Needed: the impeller of a pool robot's suction pump, which draws water through fine filters and blows it upward.

- Duty: at least 12 m³/h against 0.05 bar at 2,700 rpm, with no more than 0.18 N m, anticlockwise seen from above.
- Shaft, upright: 8 mm, with a flat that leaves 7 mm over its last 16.5 mm, and an M4 thread 12 mm deep in its end.

Heights are from the shaft's end:
- straight duct, 76 mm inside, from 11 mm below to 12 mm above, where fixed vanes begin;
- a seal housing, 28 mm across, ends 19 mm below.

It runs for two hours at a time in chlorinated water with grit under 0.15 mm. It must come off for service without a puller. One per robot, 12,000 robots a year.

Much flow against little pressure calls for an axial impeller. With a pitch of 29 mm the blades would sweep 45 × 0.029 × 0.00407 m² × 3,600 = 19 m³/h if nothing slipped. That leaves 37 % for slip and clogged filters before the flow drops to 12. A steeper pitch would ask for more torque; both values need a tank test.

The diameter is 73.6 mm, so 1.2 mm stays free all round, more than the grit and the shaft's run-out need.

Each of the three blades spans 96° of its 120°. Seen from above they don't overlap, so a plain two-part mould without slides makes them, with a parting face that climbs along each blade. Measured upright, they are 2 mm thick in the middle and 1 mm at both edges, for less drag.

A hub that tapers both ways from the blades' mid-height would undercut both mould halves by up to 0.04 mm near the blades' ends. So the hub is straight from 10 mm below the shaft's end up to that end, which takes in the whole climb of the parting face, and tapers only beyond.

The hub is 15.5 mm across and 19 mm high. Its flatted bore is tight only at its end, so it slides off by hand. An M4 screw through the 3 mm floor holds it on the shaft. Glass-filled polypropylene is stiff and takes up almost no water.

The model, in build123d:

```python
"""Impeller. Heights count from the pool's floor; the shaft's end is at 203.9."""

import functools
import math
from build123d import *

UP = (0, 0, 1)
DOWN = (0, 0, -1)
DRAFT = 0.6  # the draft of the bore and of the hub's two ends, in degrees
SLOPE = math.tan(math.radians(DRAFT))
M4_CLEAR = 4.5
SHAFT_D = 8
SHAFT_FLAT = 7
SHAFT_L = 37
TOWER_TOP = 165
CAP_GROOVE_H = 1.9
PUMP_FACE_Z = TOWER_TOP + CAP_GROOVE_H
IMPELLER_D, IMPELLER_HUB_D, IMPELLER_Z, IMPELLER_H, BLADES, BLADE_SWEEP, BLADE_RISE, BLADE_T, BLADE_EDGE, BLADE_Z = 73.6, 15.5, 188, 19, 3, 96, -7.8, 2, 1, 199
HUB_STRAIGHT = 10  # down from the shaft's end the hub has no draft, as the parting face climbs there


def facing(at, way):
    """A work plane whose x lies level."""
    return Plane(at, x_dir=(0, 1, 0) if abs(way[0]) > 0.9 else (1, 0, 0), z_dir=way)


def peg(at, way, d, length, draft=DRAFT, mode=Mode.ADD):
    """A round boss that starts d across and narrows by its draft."""
    with Locations(facing(at, way)):
        foot = (Align.CENTER, Align.CENTER, Align.MIN)
        if draft:
            Cone(d / 2, d / 2 - length * math.tan(math.radians(draft)), length, align=foot, mode=mode)
        else:
            Cylinder(d / 2, length, align=foot, mode=mode)


def hole(at, way, d, length, draft=0):
    peg(at, way, d, length, draft, Mode.SUBTRACT)


def drafted(outline, at, way, length, angle=DRAFT, mode=Mode.ADD):
    """An outline set down at a point and drawn out along way; it narrows by its draft."""
    with BuildPart() as feature:
        extrude(outline, length, dir=UP)
        if angle:
            draft(feature.faces().sort_by(Axis.Z)[1:-1], Plane.XY, angle)
    add(feature.part.moved(Location(facing(at, way))), mode=mode)


def polar(radius, count, start=0):
    return [(radius * math.cos(a := math.radians(start + 360 * k / count)), radius * math.sin(a)) for k in range(count)]


def flatted(z, play=0.0):
    """The outline of a motor shaft at its flat."""
    with BuildSketch(Plane.XY.offset(z)) as outline:
        Circle(SHAFT_D / 2 + play)
        with Locations((SHAFT_FLAT - SHAFT_D / 2 + play, 0)):
            Rectangle(SHAFT_D, 2 * SHAFT_D, align=(Align.MIN, Align.CENTER), mode=Mode.SUBTRACT)
    return outline.sketch


def shaft_socket(start, end):
    """The bore for a motor shaft, tight at its floor."""
    drafted(flatted(0, 0.03 + (end - start) * SLOPE), (0, 0, start), UP, end - start, mode=Mode.SUBTRACT)


def blade_sections(inner, outer, below, above, start=0.0, sweep=BLADE_SWEEP, z=BLADE_Z - BLADE_RISE / 2, rise=BLADE_RISE, taper=0.0):
    """Radial sections along one blade's helix; each face falls away by taper toward both edges."""
    sections = []
    for k in range(7):
        radial = (*polar(1, 1, start + sweep * k / 6)[0], 0)
        less = taper * (k / 3 - 1) ** 2
        with BuildSketch(Plane((0, 0, z + rise * k / 6), x_dir=radial, z_dir=Vector(radial).cross(Vector(UP)))) as section:
            Polygon((inner, less - below), (outer, less - below), (outer, above - less), (inner, above - less), align=None)
        sections.append(section.sketch)
    return sections


@functools.cache
def make_impeller():
    """Three blades with a pitch of 29 and thinned edges; they lift the water when they turn anticlockwise from above."""
    shaft_end = PUMP_FACE_Z + SHAFT_L
    with BuildPart() as blade:
        loft(blade_sections(IMPELLER_HUB_D / 2 - 1.5, IMPELLER_D / 2, BLADE_T / 2, BLADE_T / 2, taper=(BLADE_T - BLADE_EDGE) / 2))
    with BuildPart() as part:
        peg((0, 0, shaft_end), UP, IMPELLER_HUB_D, IMPELLER_Z + IMPELLER_H - shaft_end)
        peg((0, 0, shaft_end), DOWN, IMPELLER_HUB_D, HUB_STRAIGHT, 0)
        peg((0, 0, shaft_end - HUB_STRAIGHT), DOWN, IMPELLER_HUB_D, shaft_end - HUB_STRAIGHT - IMPELLER_Z)
        with PolarLocations(0, BLADES):
            add(blade.part)
        shaft_socket(IMPELLER_Z, shaft_end)
        hole((0, 0, shaft_end), UP, M4_CLEAR, IMPELLER_H)
    return part.part


result = make_impeller()
```
